This is the worktop of one screwdriving station, between two cabinets. Datum: its centre.

- Space: 832 mm between the cabinets in x, 962 mm in y.
- Support: two level beams along x, 150 mm wide, centred at y ±200. M8 screws come up through each at x ±200.
- Robot arm at (305, 358): a 149 mm round foot with four M8 screws on a 132 mm circle, at 45° to the axes. A 35 mm socket tube hangs through the table at its centre. Tilting moment up to 150 N m.
- Screw presenter: two M6 screws from below at (-270, 413) and (-270, 323); its cable passes at (-225, 368).
- Fixture: four M8 screws on a 150 mm square, first centred at (-25, -125). Technicians must be able to move it and add others.
- 20 a year.

Fixtures will move, so the top is a grid of M8 threads rather than a few fixed holes. At 50 mm pitch, 9 x 15 holes take the 150 mm fixture in many places, and the beam screws at x ±200 use the same grid from below.

The plate is 12 mm S235, 831 x 961 mm with 15 mm corners. That thickness gives an M8 screw 1.5 diameters of thread. The arm's centre stands 83 mm beyond the edge of its beam, so the plate has to bend there. A strip only as wide as the foot sees 150,000 / (149 x 12² / 6) = 42 MPa.

Laser cutting makes the outline, the 37 mm hole for the socket tube, the 6.6 mm presenter holes and the 16 mm cable hole. The grid is drilled and tapped in a jig.

CAD program (CadQuery, mm):

```python
"""Left table."""

import cadquery as cq

CLEAR = {3: 3.4, 4: 4.5, 5: 5.5, 6: 6.6, 8: 9, 10: 11.5}
WELL_D = 35
MIDDLE = 832  # the free square between the docks
DOCK_D = 962
TABLE_T, GRID = 12, 50
FEEDER_LEAD = (-25, 45)
DOCK_Y = MIDDLE / 2 + DOCK_D / 2

ARM = (305, 1255 - DOCK_Y)  # from the table's middle
FOOT_PCD = 132  # bolt circle of the arm's base
FEEDER = (-270, 343)  # its nose points to -y

x, y = FEEDER
feeder_feet = [(x, y - along) for along in (-70, 20)]
feeder_lead = (x + FEEDER_LEAD[1], y - FEEDER_LEAD[0])

result = (
    cq.Workplane("XY")
    .rect(MIDDLE - 1, DOCK_D - 1)
    .extrude(-TABLE_T)
    .edges("|Z")
    .fillet(15)
    .faces(">Z")
    .workplane(origin=(0, 0, 0))
    # tapped grid
    .rarray(GRID, GRID, 9, 15)
    .hole(8)
    # feeder: feet and lead
    .pushPoints(feeder_feet)
    .hole(CLEAR[6])
    .pushPoints([feeder_lead])
    .hole(16)
    # arm: well and tapped bolt circle
    .center(*ARM)
    .hole(WELL_D + 2)
    .polarArray(FOOT_PCD / 2, 45, 360, 4)
    .hole(8)
)
```
